At the back of each robot joint a drive board sits behind the brake. Design the piece between them. It must steady the tail of the joint's cable tube and draw heat out of the board. Distances run back from the brake's rear face.

- Brake: a pilot of 44 mm, 1.5 high, and three M3 threads on a 50 mm circle, which take long screws through the board.
- Encoder parts stand on the brake within 43.6 mm diameter, and reach 9.5 back.
- The tube's tail is a 15 mm journal that ends at 15. It runs in a ball bearing 15 x 21 x 4.
- Board: 60 mm across. Its parts stand 2 mm high toward you, but its hot patch is bare and meets a soft pad 3 mm thick when free. That pad is 13 mm square; its middle lies 20 mm from the axis and, seen from behind, 53° clockwise from one of the M3 threads.
- The motor's leads, 5 mm together, pass 21 to 27 mm from the axis with their plug already on, 23° clockwise from the same thread. Just outside them run a lead from the brake and one from the encoder, 1.6 mm each.

Nothing may stand out past 60 mm diameter. 1,200 a year.

Bearing seat and pilot must be concentric, or the tube's tail turns off centre, and its code ring no longer lies true to the encoder's head. Both are therefore turned in one chucking, from 6061, which also leads the heat well.

The shape is a cup, 60 mm outside and 15 high. Its 44 mm hollow is 10 deep and clears the encoder by 0.5 mm at its end and 0.2 mm all round. The 8 mm wall gives the heat a broad way into the brake's face.

The 5 mm floor holds the bearing in a seat 0.01 mm under its size, against a 1 mm lip. A 19 mm hole in that lip keeps off the turning inner ring.

The board rests on three pads 2.5 mm high, left from a turned ring that is milled away between them. That height clears the 2 mm parts and squeezes the soft pad by 0.5 mm. The M3 holes go through the pads.

A 6 mm slot runs out through the rim, because a closed hole wouldn't pass the leads' plug.

CAD program (CadQuery, mm):

```python
"""Board carrier. A cup on the brake's pilot. The brake's rear face is z = 0, and distances back from it are negative. It covers the encoder, holds the cable tube's bearing, and leads the board's heat into the joint's metal."""

import math
import cadquery as cq

LEAD_ANGLE, LEAD_SLOT = 113, 6                            # open to the rim, so that the motor's leads go in with their plug on
TUBE_BEARING = ("6702", 15, 21, 4, 16.8)
CARRIER_PILOT, CARRIER_FLOOR, CARRIER_H, CARRIER_PADS = 44, 10, 15, (7, 26, 16)  # pads: width, degrees to the cutter's ends, cutter
JOURNAL_OVER = 0.01
BOARD_D = 60
BOARD_CIRCLE = 50
BOARD_GAP = 2.5
CLEAR = {2: 2.4, 3: 3.4, 4: 4.5, 5: 5.5, 6: 6.6, 8: 9, 10: 11}  # clearance holes, ISO 273 medium


def circle_point(d, angle):
    a = math.radians(angle)
    return (d / 2 * math.cos(a), d / 2 * math.sin(a))


def circle_points(d, count, start=0):
    return [circle_point(d, start + 360 * k / count) for k in range(count)]


def profile(*points):
    """Half the section of a round piece; each point is (diameter, z) or (diameter, z, chamfer)."""
    plain, outline = [cq.Vector(p[0] / 2, p[1]) for p in points], []
    for k, p in enumerate(points):
        here, around = plain[k], (plain[k - 1], plain[(k + 1) % len(plain)])
        outline += [here + (q - here).normalized() * p[2] for q in around] if len(p) > 2 else [here]
    return cq.Workplane("XZ").polyline(outline).close()


def holes(points, d, z0, z1):
    """Cutters for holes of diameter d from z0 to z1."""
    return cq.Workplane("XY", origin=(0, 0, z0)).pushPoints(points).circle(d / 2).extrude(z1 - z0)


def lead_slot(r, z0, z1):
    """Cutter for the way of the motor's leads, from that radius out through the rim."""
    return (
        cq.Workplane("XY")
        .transformed(offset=(0, 0, z0), rotate=(0, 0, LEAD_ANGLE))
        .center(r + BOARD_D / 2, 0)
        .slot2D(BOARD_D + LEAD_SLOT, LEAD_SLOT)
        .extrude(z1 - z0)
    )


def arc_slot(d, width, start, end, z0, z1):
    """Cutter for a round-ended slot along a circle of diameter d, between two angles."""
    inner, outer, middle = d - width, d + width, (start + end) / 2
    return (
        cq.Workplane("XY", origin=(0, 0, z0))
        .moveTo(*circle_point(inner, start))
        .threePointArc(circle_point(inner, middle), circle_point(inner, end))
        .tangentArcPoint(circle_point(outer, end), relative=False)
        .threePointArc(circle_point(outer, middle), circle_point(outer, start))
        .tangentArcPoint(circle_point(inner, start), relative=False)
        .close()
        .extrude(z1 - z0)
    )


BOARD_HOLES = circle_points(BOARD_CIRCLE, 3, 90)
CARRIER_SLOT_R = 21
CARRIER_LIP = 19

seat, lip, pads = TUBE_BEARING[2] - JOURNAL_OVER, -CARRIER_FLOOR - TUBE_BEARING[3], -CARRIER_H - BOARD_GAP
wide, clear, cutter = CARRIER_PADS
carrier = profile(
    (CARRIER_PILOT, 0, 0.4), (BOARD_D, 0, 0.3), (BOARD_D, -CARRIER_H, 0.3), (BOARD_CIRCLE + wide, -CARRIER_H), (BOARD_CIRCLE + wide, pads), (BOARD_CIRCLE - wide, pads),
    (BOARD_CIRCLE - wide, -CARRIER_H), (CARRIER_LIP, -CARRIER_H), (CARRIER_LIP, lip), (seat, lip), (seat, -CARRIER_FLOOR, 0.3), (CARRIER_PILOT, -CARRIER_FLOOR),
).revolve(360, (0, 0, 0), (0, 1, 0))
for angle in (90, 210, 330):
    carrier = carrier.cut(arc_slot(BOARD_CIRCLE, cutter, angle + clear, angle + 120 - clear, pads, -CARRIER_H))
carrier = carrier.cut(holes(BOARD_HOLES, CLEAR[3], pads, 0))
carrier = carrier.cut(lead_slot(CARRIER_SLOT_R, -CARRIER_H, 0))

result = carrier
```
